- Trim strip that closes the gap between a robot's lower body and its deck, across the front between two corner lamps.
- Datum: middle of the body's front face, at the top of the equipment shelf, in mm.
- The deck's lower edge is 37 above the shelf. The visible face leans inward by 8 over that height, in line with the lamps.
- The lamps' ends slope: 164 from the middle at the shelf, 176 at 36.5 up.
- The shelf offers M4 nuts 135 either side of the middle, 19 behind the face.
- A sensor hanger lies on the shelf, out to 78 either side; its front edge is 19 behind the face.
- The deck slides on and off above the strip.
- Load: a hand leaning on it. Indoors, 200 a year.

An angle is enough: 1.5 mm DC01, laser cut, bent once and powder coated. The foot runs 28 mm back on the shelf, which puts the two screw holes 9 mm from its rear edge. The face leans back 12 degrees and ends 36 mm up, so the deck passes with 1 mm to spare.

That foot would run into the sensor hanger. A notch 182 mm wide clears it by 13 mm at each side and leaves an 8.5 mm lip behind the face. The lip keeps the bend whole over the full length, so the middle stays straight.

The ends are cut on a slope, 163.5 mm from the middle at the foot and 174 near the top. They follow the lamps with a gap of 0.5 to about 2 mm.

CAD program (build123d, mm):

```python
"""Front band."""

import math
from build123d import *

LENGTH = 770
WIDTH = 572
CORNER_R = 55
END, SIDE = LENGTH / 2, WIDTH / 2
CORNER_Y = SIDE - CORNER_R
SKIN, SKIN_R = 1.5, 2  # cover sheet and its inner bend radius
DECK_Z = 334
BAND_Z, BAND_LEAN = 297, 8
BAND_H = DECK_Z - BAND_Z
BAND_ANGLE = math.atan2(BAND_LEAN, BAND_H)
LENS_FOOT = 67
LENS_HEAD = 55
CLEAR = {3: 3.4, 4: 4.5, 5: 5.5, 6: 6.6, 8: 9}  # ISO 273 medium
SIDES = (-1, 1)
BAND_NOTCH_HALF = 91
END_BAND_SCREW = (END - 19, 135)
Z = Vector(0, 0, 1)
CUT = Mode.SUBTRACT
ON_BASE = (Align.CENTER, Align.CENTER, Align.MIN)


def facing(point, way, x_dir=None):
    """A place whose z axis points that way."""
    return Location(Plane(point, x_dir=x_dir, z_dir=way))


def block(x, y, z, mode=Mode.ADD):
    """A box between the given faces."""
    with Locations((sum(x) / 2, sum(y) / 2, sum(z) / 2)):
        Box(abs(x[1] - x[0]), abs(y[1] - y[0]), abs(z[1] - z[0]), mode=mode)


def rounds(points, way, d, length, mode=Mode.ADD):
    """A boss or a hole from each point."""
    with Locations(*[facing(p, way) for p in points]):
        Cylinder(d / 2, length, align=ON_BASE, mode=mode)


def outline(points):
    """A flat face with these corners."""
    return Face(Wire.make_polygon([(*p, 0) for p in points]))


def folded(points, t, r):
    """The section of a folded sheet: one face runs through the points, the metal lies to their left, r is the inner radius."""
    points = [Vector(*p) for p in points]
    ways = [(b - a).normalized() for a, b in zip(points, points[1:])]
    lefts = [Z.cross(w) for w in ways]
    edges = [Edge.make_line(points[k], points[k] + lefts[k] * t) for k in (0, -1)]
    for off in (0, t):
        last = points[0] + lefts[0] * off
        for k in range(1, len(ways)):
            turn = math.atan2(ways[k - 1].cross(ways[k]).Z, ways[k - 1].dot(ways[k]))
            out = r + t if turn > 0 else -r
            centre = points[k] - ways[k - 1] * abs(out * math.tan(turn / 2)) + lefts[k - 1] * out
            arc = [centre + n * (off - out) for n in (lefts[k - 1], (lefts[k - 1] + lefts[k]).normalized(), lefts[k])]
            edges += [Edge.make_line(last, arc[0]), Edge.make_three_point_arc(*arc)]
            last = arc[2]
        edges.append(Edge.make_line(last, points[-1] + lefts[-1] * off))
    return Face(Wire(edges))


def band(half, section):
    foot, head = half - LENS_FOOT - 0.5, half - LENS_HEAD - 2
    with BuildPart() as strip:
        extrude(Plane.YZ * folded(section, SKIN, SKIN_R), amount=head, both=True)
        with BuildSketch(Plane.XZ):
            for s in SIDES:
                add(outline([(s * foot, -1), (s * half, -1), (s * half, BAND_H - 5), (s * head, BAND_H - 5), (s * foot, 5)][::s]))
        extrude(amount=60, both=True, mode=CUT)
    return strip.part


with BuildPart() as strip:
    add(band(CORNER_Y, [(-28, 0), (0, 0), (-(BAND_H - 1) * math.tan(BAND_ANGLE), BAND_H - 1)]))
    rounds([(s * END_BAND_SCREW[1], END_BAND_SCREW[0] - END, 0) for s in SIDES], Z, CLEAR[4], SKIN, CUT)
    block((-BAND_NOTCH_HALF, BAND_NOTCH_HALF), (-30, -8.5), (0, SKIN), CUT)  # round the sensor hanger

result = strip.part
```
